This part is the tilting body of a robot wrist, swinging ±135° between fork legs whose inner faces are 39.5 mm from the wrist centre, with 78 mm free behind it. On the left, a reducer output 44 mm across, with eight M4 threads on a 27 mm circle and a 4 mm dowel at 15.5 mm radius, 22.5° up from straight ahead, has its face 26 mm from the centre, inside a fixed 56 mm housing that ends at 29 mm; on the right, a trunnion with a 36 mm pilot and 51 mm flange seats at 30 mm, with four M3 clearance holes on a 44 mm circle; in front, a 75 mm square block with a 34 mm spigot seats at 53 mm, with four M5 clearance holes on a 60 mm square. A 4 mm setting pin comes through the right fork leg, 40 mm straight behind the centre, to hold the wrist at its zero. A greased pair of 26.4 mm mitre gears meets at the centre, the drive gives 37 N m at peak, and we build 300 a year.

Bores from three sides must meet squarely at one centre, so I mill the body from a 6061-T6 block in three set-ups: left, right, and a third on a rotary table that turns the front and the two grease holes to the cutter. A 10 mm hole through the inner wall is the datum from which both sides are bored.

The body is 75 mm wide, which leaves 2 mm to each fork leg. Its back is a 46 mm radius about the tilt axis, well inside the free space.

A 36 mm bore from the right holds the gears and ends at a 7 mm wall. The reducer is screwed to the far side of that wall, with its screws put in through the gear bore before the gears. Eight M4 screws at 13.5 mm radius share 37 N m, or 343 N each. A 58 mm recess clears the fixed housing by 1 mm.

Two M10 × 1 plug holes, at the back and underneath, let grease in at one and out at the other.

The model, in CadQuery:

```python
"""Wrist body."""

import math
import cadquery as cq

LEAD = 0.5
SLIP = 0.02
STOCK = 3

WRIST_ZERO_D = 4
WAVE_BODY = 56
WAVE_OUTPUT = 44
J5_OUTPUT_Y = 26
J5_WALL_Y = 19
J5_ZERO_R = 40
WRIST_R, WRIST_HALF, WRIST_NOSE, WRIST_BORE = 46, 37.5, 53, 36
WRIST_PORTS = (("YZ", (-WRIST_R - STOCK, 0, 0)), ("XY", (0, 0, -WRIST_R - STOCK)))  # grease for the mitre gears goes in at one and out at the other
TRUNNION_Y = 30


def drilled(*wall):
    """A blind hole down from z = 0, with a wall of (radius, z) and a drill point."""
    r, bottom = wall[-1]
    tip = r / math.tan(math.radians(59))
    profile = [(0, 0), *wall, (0, bottom - tip)]
    return cq.Workplane("XZ").polyline(profile).close().revolve(360, (0, 0), (0, 1)).val()


def tapped(size, core, length, depth):
    return drilled((size / 2, 0), (size / 2, -length), (core / 2, -length), (core / 2, -depth))


trunnion_hole = tapped(3, 2.5, 7, 9)
block_hole = tapped(5, 4.2, 12, 15)
zero_hole = drilled((WRIST_ZERO_D / 2, 0), (WRIST_ZERO_D / 2, -8))

# outline
wrist = (
    cq.Workplane("XZ", origin=(0, WRIST_HALF, 0))
    .circle(WRIST_R)
    .extrude(2 * WRIST_HALF)
    .union(cq.Workplane("XY").box(WRIST_NOSE, 2 * WRIST_HALF, 2 * WRIST_HALF, centered=(False, True, True)))
    .edges("|Y")
    .edges("<X")
    .fillet(12)
)

# room and pilot for the J5 reducer, datum, gear bore and room for the trunnion
room_r, pilot_r, gear_r, trunnion_r = WAVE_BODY / 2 + 1, WAVE_OUTPUT / 2, WRIST_BORE / 2, 53 / 2
datum_r = 10 / 2  # both sides are bored true to it
wrist = wrist.cut(
    cq.Workplane("XY")
    .polyline([
        (0, WRIST_HALF),
        (room_r, WRIST_HALF),
        (room_r, J5_OUTPUT_Y + 2),
        (pilot_r + LEAD, J5_OUTPUT_Y + 2),
        (pilot_r, J5_OUTPUT_Y + 2 - LEAD),
        (pilot_r, J5_OUTPUT_Y),
        (datum_r, J5_OUTPUT_Y),
        (datum_r, J5_WALL_Y),
        (gear_r, J5_WALL_Y),
        (gear_r, -TRUNNION_Y + LEAD),
        (gear_r + LEAD, -TRUNNION_Y),
        (trunnion_r, -TRUNNION_Y),
        (trunnion_r, -WRIST_HALF),
        (0, -WRIST_HALF),
    ])
    .close()
    .revolve(360, (0, 0), (0, 1))
)

# bore for the block
block_r = WRIST_BORE / 2 - 1
wrist = wrist.cut(
    cq.Workplane("XY")
    .polyline([
        (4, 0),
        (4, block_r),
        (WRIST_NOSE - LEAD, block_r),
        (WRIST_NOSE, block_r + LEAD),
        (WRIST_NOSE, 0),
    ])
    .close()
    .revolve(360, (0, 0), (1, 0))
)

# J5 output bolts and dowel
through = J5_OUTPUT_Y - J5_WALL_Y + 1
dowel_angle = math.radians(22.5)
wrist = (
    wrist.copyWorkplane(cq.Workplane("XZ", origin=(0, J5_OUTPUT_Y, 0)))
    .polarArray(27 / 2, 0, 360, 8)
    .circle(4.5 / 2)
    .cutBlind(through)
    .copyWorkplane(cq.Workplane("XZ", origin=(0, J5_OUTPUT_Y, 0)))
    .pushPoints([(15.5 * math.cos(dowel_angle), 15.5 * math.sin(dowel_angle))])
    .circle((4 + SLIP) / 2)
    .cutBlind(through)
)

# trunnion bolts, block bolts and J5 zero
wrist = (
    wrist.copyWorkplane(cq.Workplane("XZ", origin=(0, -TRUNNION_Y, 0)))
    .polarArray(44 / 2, 45, 360, 4)
    .eachpoint(lambda loc: trunnion_hole.moved(loc), True, combine="cut")
    .copyWorkplane(cq.Workplane("YZ", origin=(WRIST_NOSE, 0, 0)))
    .rarray(60, 60, 2, 2)
    .eachpoint(lambda loc: block_hole.moved(loc), True, combine="cut")
    .copyWorkplane(cq.Workplane("XZ", origin=(0, -WRIST_HALF, 0)))
    .pushPoints([(-J5_ZERO_R, 0)])
    .eachpoint(lambda loc: zero_hole.moved(loc), True, combine="cut")
)

# grease ways and their plugs
for plane, origin in WRIST_PORTS:
    wrist = (
        wrist.copyWorkplane(cq.Workplane(plane, origin=origin))
        .circle(9 / 2)
        .cutBlind(STOCK + WRIST_R - WRIST_BORE / 2 + 2)
        .copyWorkplane(cq.Workplane(plane, origin=origin))
        .circle(10 / 2)
        .cutBlind(STOCK + 12)
    )

result = wrist
```
